A robot vacuum's nose rests on one small swivelling roller, and pet hair collects on it. The owner should be able to pull the roller out by hand, clean it and push it back, many times over.

Design the swivelling holder. Heights are from the floor, other sizes from the swivel axis. The roller is 14 mm across and 9.4 wide, on a loose steel pin of 2 x 20 mm, and trails the axis by 4.5 mm. The holder turns in a round bay 28.4 mm across whose roof, at 23 mm, takes the load. A 4 mm knurled steel stem goes up through the holder into the robot. Its head, 6.4 across and 1.2 thick, has its upper face at 17 mm.

The load is 2.9 N, with knocks from door strips up to 10 mm high, always met from the side opposite the roller. 300,000 a year.

Repeated snapping asks for a springy plastic that also slides well on the bay's roof, so this is an acetal moulding.

The pin sits in two cheeks, each with a 2.04 mm seat above a 1.6 mm throat. A slit continues 7.5 mm above the pin and frees a front prong 2.3 mm thick. Passing the pin bends it by 0.4 mm, a strain of about 3 x 2.3 x 0.4 / (2 x 8²) = 2.2 percent, which acetal stands repeatedly. The cup's wall lies about 1 mm beyond the pin's ends and keeps it from wandering out.

The cup is 27 mm across, 0.7 mm clear of the bay, and touches the roof only with a neck of 7.4 mm, so it swivels easily. The stem is pressed into a 3.94 mm bore. On the leading side the rim is cut away in a ramp up to 11.1 mm, so that a door strip lifts the nose instead of stopping it.

CAD program (build123d, mm):

```python
"""Caster cup. The roller's pin snaps into two slit cheeks, so that it can be pulled out and cleaned."""

import math
from build123d import *

THIN = 2
DRAFT, RIB_DRAFT = 1, 0.6
PIN = 2
BELLY = 9.5
CASTER_R = 13.5
CASTER_TOP = 23
STEM_D = 4
TRAIL = 4.5
ROLLER_R = 7
ROLLER_W = 9.4
SIDES = (-1, 1)  # left, right
FAR = 230


def lean(height, angle=DRAFT):
    return abs(height) * math.tan(math.radians(angle))


def sketch(*path):
    """A closed outline: (x, y) is a corner, (x, y, r) a rounded one, ((x, y), (x, y)) an arc through the first point to the second."""
    is_arc = lambda p: isinstance(p[0], tuple)
    ends = [p[1] if is_arc(p) else p[:2] for p in path]
    edges = [Edge.make_three_point_arc(a, p[0], b) if is_arc(p) else Edge.make_line(a, b) for a, b, p in zip(ends[-1:] + ends, ends, path)]
    face = Face(Wire(edges))
    for x, y, r in (p for p in path if len(p) == 3 and p[2] > 0):
        face = face.fillet_2d(r, [face.vertices().sort_by_distance((x, y, 0))[0]])
    return face if face.normal_at().Z > 0 else Face(Wire([e.reversed() for e in face.outer_wire().order_edges()[::-1]]))


def rect(x0, x1, y0, y1, r=0, grow=0):
    (x0, x1), (y0, y1), r = sorted((x0, x1)), sorted((y0, y1)), r and r + grow
    return sketch((x0 - grow, y0 - grow, r), (x1 + grow, y0 - grow, r), (x1 + grow, y1 + grow, r), (x0 - grow, y1 + grow, r))


def disc(x, y, d):
    return Face(Wire.make_circle(d / 2, Plane((x, y, 0))))


def prism(face, z0, z1, draft=DRAFT, on=Plane.XY):
    """The sketch, lying at z0, drawn out to z1 and narrowing on its way."""
    if z1 < z0:
        upright = prism(face, -z0, -z1, draft)
        return upright.mirror(Plane.XY).moved(on.location)
    solid = Solid.extrude(face, (0, 0, z1 - z0))
    if draft:
        solid = solid.draft([f for f in solid.faces() if abs(f.normal_at().Z) < 0.5], Plane.XY, draft)
    return solid.moved(on.location * Pos(0, 0, z0))


def pad(faces, z0, z1, draft=DRAFT, on=Plane.XY, mode=Mode.ADD):
    add([prism(face, z0, z1, draft, on) for face in (faces if isinstance(faces, list) else [faces])], mode=mode)


def pocket(faces, z0, z1, draft=DRAFT, on=Plane.XY):
    pad(faces, z0, z1, draft, on, Mode.SUBTRACT)


def cone(x, y, d, root, tip, draft=RIB_DRAFT):
    """A round post that is d across at its tip."""
    base = Plane((x, y, root), x_dir=(1, 0, 0), z_dir=(0, 0, tip - root))
    if not draft:
        return Solid.make_cylinder(d / 2, abs(tip - root), base)
    return Solid.make_cone(d / 2 + lean(tip - root, draft), d / 2, abs(tip - root), base)


def holes(points, d, mouth, end, draft=0, on=Plane.XY):
    add([cone(x, y, d, mouth, end, draft).moved(on.location) for x, y in points], mode=Mode.SUBTRACT)


def round_body(*profile, start=0, sweep=360):
    """The (radius, z) profile revolved about z."""
    return Solid.revolve(sketch(*profile).moved(Plane.XZ.location), sweep, Axis.Z).rotate(Axis.Z, start)


def across(side, y=0):
    """A plane whose x is the robot's x, and whose z points out to that side; its y is up on the left and down on the right."""
    return Plane((0, side * y, 0), x_dir=(1, 0, 0), z_dir=(0, side, 0))


SIDE_VIEW = across(-1)  # sketch (x, z); depth is -y
CUP_TOP = CASTER_TOP - 2
STEM_LOW = CUP_TOP - 5
CUP_LOW = ROLLER_R - 2.6


def caster_ramp():
    """What is cut from the cup's leading side, so that it rides up a sill."""
    return prism(sketch((TRAIL - ROLLER_R, CUP_LOW), (-CASTER_R - 0.5, BELLY + 2), (-FAR, BELLY + 2), (-FAR, CUP_LOW)), -FAR, FAR, 0, SIDE_VIEW)


low, throat = CUP_LOW, PIN / 2 - 0.2
half = [(throat + 0.6, low), (throat, ROLLER_R - 1), (throat, ROLLER_R), (0.6, ROLLER_R), (0.5, ROLLER_R + 7.5)]
keyhole = sketch(*[(TRAIL + x, z) for x, z in half], *[(TRAIL - x, z) for x, z in half[::-1]])
with BuildPart() as part:
    add(round_body((CASTER_R, low), (CASTER_R - 0.25, CUP_TOP, 2.5), (3.8, CUP_TOP), (3.7, CASTER_TOP), (0, CASTER_TOP), (0, STEM_LOW + 1), (4, STEM_LOW + 1), (4.1, CUP_TOP - THIN), (CASTER_R - 1.8, CUP_TOP - THIN, 1), (CASTER_R - 1.6, low)))
    cheeks = [prism(rect(TRAIL - 2.9, FAR, side * (ROLLER_W / 2 + 0.3), side * (ROLLER_W / 2 + 2.6)), CUP_TOP - 1.5, low, RIB_DRAFT) for side in SIDES]
    add([cheek & cone(0, 0, 2 * CASTER_R - 2, 0, CUP_TOP, 0) for cheek in cheeks])
    holes([(0, 0)], STEM_D - 0.06, STEM_LOW, CASTER_TOP)
    pocket([keyhole, disc(TRAIL, ROLLER_R, PIN + 0.04)], -ROLLER_W, ROLLER_W, 0, SIDE_VIEW)
    add(caster_ramp(), mode=Mode.SUBTRACT)

result = part.part
```
